- An upright in the middle of a cabinet's door opening. Two doors meet in front of it, and it holds the keeper of their lock.
- Datums: the cabinet's front face and the centre line between the doors.
- It stands between floor and roof, welded to both; their inner faces are 417 mm apart. Both have a door lip whose rear face is 23.5 mm behind the front.
- Its front carries a steel stop strip and a foam strip, 320 mm high. Together they reach from 16 mm left to 12 mm right of centre.
- The keeper's front face lies 37 mm behind the cabinet's front, and is fixed across this part.
- The lock's barrel begins 40 mm right of centre.
- Locking pushes the keeper forward, 29 mm right of centre. Four seal runs of 770 x 10 mm at 0.01 N/mm², half of it taken by the hinges, plus 26 N from the foam strip here, make 180 N; take 200 N.
- Dry indoor air, 20 a year.

The lock pushes this upright forward near mid-height with 200 N, so it needs depth as well as a flat front. A channel with a closed back gives both from two laser-cut strips of 1.52 mm DC01: one is folded twice, and the other is welded in flat behind it. They are powder coated with the cabinet.

- **Web:** 40 mm wide, with about 34 mm flat between the bends. That seats the stop and foam strips, which take up 28 mm.
- **Legs:** 13.4 mm deep. From the door lips at 23.5 mm they reach back to 37 mm, so the keeper lies across both edges without packing. With the back strip, they make the section roughly 380 times as stiff in bending as a flat strip of the same width and thickness.
- **Length:** 417 mm, to fill the height between floor and roof. The web lies behind their door lips, and the lock's push presses its right edge against them.
- **Back strip:** the push lands 29 mm right of centre, 9 mm outside the right leg. It turns the upright with 200 x 29 = 5800 N·mm, and draws at its left edge, which only the welds to floor and roof hold to the lips. An open channel would give way by 1 to 3°, depending on how stiffly floor and roof hold its ends; at the lock's cam that would let the keeper forward by 0.5 to 1.5 mm, and slacken the seals. So a 1.52 mm strip between the legs, flush with their rear edges, closes the channel into a box. This twists by less than 0.1°, or 0.05 mm at the cam; bending adds 0.3 mm at most. The strip is 417 mm long, and cut 36.6 mm wide to slip between the legs. Its seams are stitched, 10 mm in every 50, and ground flush so that the keeper lies flat. The back strip goes in only after the steel stop strip is spot-welded on, which takes an electrode behind the web.

CAD program (FreeCAD, mm):

```python
"""Mullion, upright as fitted, with its back toward +y.

The origin is on the web's front face, 23.5 mm behind the cabinet's front,
on the centre line between the doors and at mid-height.
"""

import FreeCAD as App
import Part
from FreeCAD import Vector

SHEET = 1.52
THICK_SHEET = 3.04
BEND_R = SHEET
CAB_H = 420
SIDE_H = CAB_H - 2 * SHEET
REBATE = 22
MULLION_W, LOCK_GRIP = 40, 40
MULLION_BACK = LOCK_GRIP - THICK_SHEET


def bent_block(width, front, back, radius):
    """Upright block with its two front edges rounded."""
    block = Part.makeBox(width, back - front, SIDE_H,
                         Vector(-width / 2, front, -SIDE_H / 2))
    edges = [e for e in block.Edges
             if abs(e.CenterOfMass.y - front) < 1e-4
             and abs(e.CenterOfMass.z) < 1e-4]
    return block.makeFillet(radius, edges)


leg = MULLION_BACK - REBATE - SHEET
outside = bent_block(MULLION_W, 0, leg, BEND_R + SHEET)
# the inside stops one sheet short of the legs' rear edges, and leaves the
# welded strip that closes the back, drawn without its 0.2 mm fitting gaps
inside = bent_block(MULLION_W - 2 * SHEET, SHEET, leg - SHEET, BEND_R)
mullion = outside.cut(inside)

result = mullion
Part.show(result)
```
